One of these stands under each motor of a small indoor quadcopter. It carries the landing, and stops the motor if a crash drives it down.

- Datum: the motor's upright axis, and the floor.
- Arm above: a 1.6 mm circuit board, underside at 24 mm. It has two slots 1.75 mm wide, in line, starting 8 mm either side of the axis and running outward, with 0.5 mm corner radii. Tinned lands lie beside them underneath.
- Rubber grommet round the motor: 11.6 mm across, reaching 2.2 mm below the arm.
- Motor: 7 mm can, lower end at 20.7 mm, held only by the grommet's grip. Stop it within 6 mm. A 0.6 mm lead crosses beneath it, less than 1 mm from the axis.
- Load: 10 N up on the foot.
- It goes on from below, and must hold itself square until it is fixed for good.
- 20,000 a year.

Because the arm offers tinned lands, I make the leg from 1.6 mm FR4, routed flat with tinned prongs. It can then be soldered, and needs no mould.

It is an open loop. Two prongs go up through the slots, and 0.7 mm barbs hook inward over the arm, so the loop springs 1.4 mm apart on the way in. A 40° ramp opens it. The barbs sit 0.3 mm above the arm to allow for a thick board, and shoulders at 24 mm carry the arm. Round reliefs let the router leave those corners clear.

The posts stand 6.2 mm from the axis, 0.4 mm outside the grommet. Two cross bars, tops at 16 mm, catch the can after 4.7 mm. The 2.2 mm gap between them leaves the lead room and lets the loop open.

Below the bars, the walls are 1.3 mm. With 5 N a side on a lever of at most 8.3 mm, bending is 41.5 / (1.6 x 1.3²/6) = 92 MPa.

The model, in CadQuery:

```python
"""Leg, drawn flat: x runs across from the motor's axis, y up from the floor, and z through the board, whose middle (z = 0.8) stands on that axis. An open loop that springs 1.4 apart to hook over the arm. Its shoulders carry the arm, and its two cross bars catch a motor that a crash pushes down."""

import math
import cadquery as cq

BOARD_T = 1.6
ROUTER_R = 0.5
NOTCH_END = 8
LEG_HIGH = 24
LEG_WALL = 1.3
FOOT_HALF, KNEE_HALF, KNEE_Y = 4.3, 8.4, 10.5
POST_IN, POST_OUT = 6.2, 8.9
BAR_Y, BAR_GAP = 14.7, 2.2
PRONG_IN, PRONG_OUT, PRONG_BELOW, PRONG_ABOVE = NOTCH_END + 0.25, 11.5, 2.2, 2.2  # its edges seat in the notch's two corner radii
BARB, BARB_PLAY, BARB_NOSE, BARB_RAMP = 0.7, 0.3, 0.5, 40  # each prong hooks over the arm, also over the thickest tinned board
BOARD_Z = LEG_HIGH
TOP_Z = BOARD_Z + BOARD_T


def rounded_outline(corners):
    """A sketch through the corners (x, y, radius)."""
    points = [corner[:2] for corner in corners]
    outline = cq.Sketch().polygon([*points, points[0]])
    for x, y, radius in corners:
        if radius:
            outline = outline.vertices(cq.selectors.NearestToPointSelector((x, y, 0))).fillet(radius).reset()
    return outline


def both_sides(corners):
    """Corners on the right of the y axis, followed by their mirror images."""
    return [*corners, *[(-x, y, radius) for x, y, radius in reversed(corners)]]


bar_top, prong_foot, prong_top = BAR_Y + LEG_WALL, LEG_HIGH - PRONG_BELOW, TOP_Z + PRONG_ABOVE
nose, catch = PRONG_IN - BARB, TOP_Z + BARB_PLAY
crown = nose + (prong_top - catch - BARB_NOSE) * math.tan(math.radians(BARB_RAMP))
outline = rounded_outline(both_sides([
    (FOOT_HALF, 0, 2.5), (KNEE_HALF, KNEE_Y, 5), (POST_OUT, bar_top, 0), (POST_OUT, prong_foot, ROUTER_R),
    (PRONG_OUT, prong_foot, 0.3), (PRONG_OUT, prong_top, 1), (crown, prong_top, 2), (nose, catch + BARB_NOSE, 1), (nose, catch, 0),
    (PRONG_IN, catch, 0), (PRONG_IN, LEG_HIGH, 0),
    (POST_IN, LEG_HIGH, 0), (POST_IN, bar_top, ROUTER_R), (BAR_GAP / 2, bar_top, 0), (BAR_GAP / 2, BAR_Y, 0),
    (POST_OUT - 1.1 * LEG_WALL, BAR_Y, 2.2), (KNEE_HALF - LEG_WALL, KNEE_Y + 0.3, 3.7), (FOOT_HALF - 0.9, LEG_WALL, 1.2)]))
reliefs = ((PRONG_IN - ROUTER_R, LEG_HIGH), (PRONG_IN, catch - ROUTER_R))
leg = cq.Workplane("XY").placeSketch(outline).extrude(BOARD_T)
# router reliefs at the shoulders and under the barbs
relief_holes = (
    cq.Workplane("XY")
    .pushPoints([(side * x, y) for x, y in reliefs for side in (1, -1)])
    .circle(ROUTER_R)
    .extrude(BOARD_T)
)

result = leg.cut(relief_holes)
```
